This gear wheel rolls along a fixed steel rack and so moves a 61 kg mast inside a storage cabinet. A second one does the same at the mast's other end.

- Rack: module 2, 20° pressure angle, 16 mm wide. Its pitch line is 25 mm from the shaft's axis.
- Measured from the shaft's end face, the rack covers 0 to 16 mm. A pulley may start at 25 mm.
- Shaft: 14 mm, with a 5 × 5 mm key sunk 3 mm. The key starts 5 mm from the end face.
- Force: 280 N at the teeth in a hard start, or 560 N if one rack carries it all. It reverses at every move.
- Speed: up to 1.95 m/s along the rack.
- The wheel must not creep along the shaft.
- Yearly need: 600. Dry room with carton dust.

A pitch radius of 25 mm at module 2 means 25 teeth. They are as wide as the rack, 16 mm. With the full 560 N on one tooth, bending is 560 / (16 × 2 × 0.34) = 51 MPa, which C45 carries without hardening.

The blank is turned and the teeth are hobbed. Each tooth is 0.2 mm thinner than nominal, so the wheel runs freely in the rack.

A hub, 30 mm across and 9 mm long, fills the space up to the pulley. It is smaller than the teeth's root circle of 45 mm, so the hob runs out over it.

The keyway is broached through the 14 mm bore. The key takes 14 N m as 2,000 N on 2 × 17.5 mm, or 57 MPa. An M4 set screw in the hub stands right over the keyway, so it presses on the key and holds the wheel in place without marking the shaft.

The part in CadQuery (millimetres):

```python
"""Toothed wheel."""

import math
import cadquery as cq

LEAD_IN = 0.5
MODULE, WHEEL_TEETH, TOOTH_W = 2, 25, 16
WHEEL_R = MODULE * WHEEL_TEETH / 2
KEY_W = 5
KEY_ROOM = 2.3
SERVO_SHAFT = 14


def polar(radius, angle):
    return radius * math.cos(math.radians(angle)), radius * math.sin(math.radians(angle))


def keyway(bore):
    """DIN 6885 for a key 5 x 5, toward +x."""
    return cq.Workplane("XY").box(bore / 2 + KEY_ROOM, KEY_W, 120, centered=(False, True, True))


WHEEL_BACKLASH, WHEEL_HUB = 0.2, (30, 9)

base, root, tip = WHEEL_R * math.cos(math.radians(20)), WHEEL_R - 1.25 * MODULE, WHEEL_R + MODULE
involute = lambda r: math.tan(math.acos(base / r)) - math.acos(base / r)
half = lambda r: math.degrees((math.pi * MODULE / 2 - WHEEL_BACKLASH) / (2 * WHEEL_R) + involute(WHEEL_R) - involute(max(r, base)))
step = 360 / WHEEL_TEETH

outline = cq.Workplane("XY").moveTo(*polar(root, -half(root)))
for k in range(WHEEL_TEETH):
    flank = lambda r, side: polar(r, k * step + side * half(r))
    outline = (
        outline.lineTo(*flank(base, -1))
        .threePointArc(flank(WHEEL_R, -1), flank(tip, -1))
        .threePointArc(polar(tip, k * step), flank(tip, 1))
        .threePointArc(flank(WHEEL_R, 1), flank(base, 1))
        .lineTo(*flank(root, 1))
        .threePointArc(polar(root, (k + 0.5) * step), polar(root, (k + 1) * step - half(root)))
    )

hub_d, hub_h = WHEEL_HUB
wheel = (
    outline.close()
    .extrude(TOOTH_W)
    .faces(">Z")
    .workplane(origin=(0, 0, 0))
    .circle(hub_d / 2)
    .extrude(hub_h)
    .faces(">Z")
    .workplane(origin=(0, 0, 0))
    .cskHole(SERVO_SHAFT, SERVO_SHAFT + 2 * LEAD_IN, 90)
    .cut(keyway(SERVO_SHAFT))
)
set_screw = cq.Workplane("YZ", origin=(hub_d / 2, 0, TOOTH_W + hub_h / 2)).circle(4 / 2).extrude(-7)

result = wheel.cut(set_screw)
```
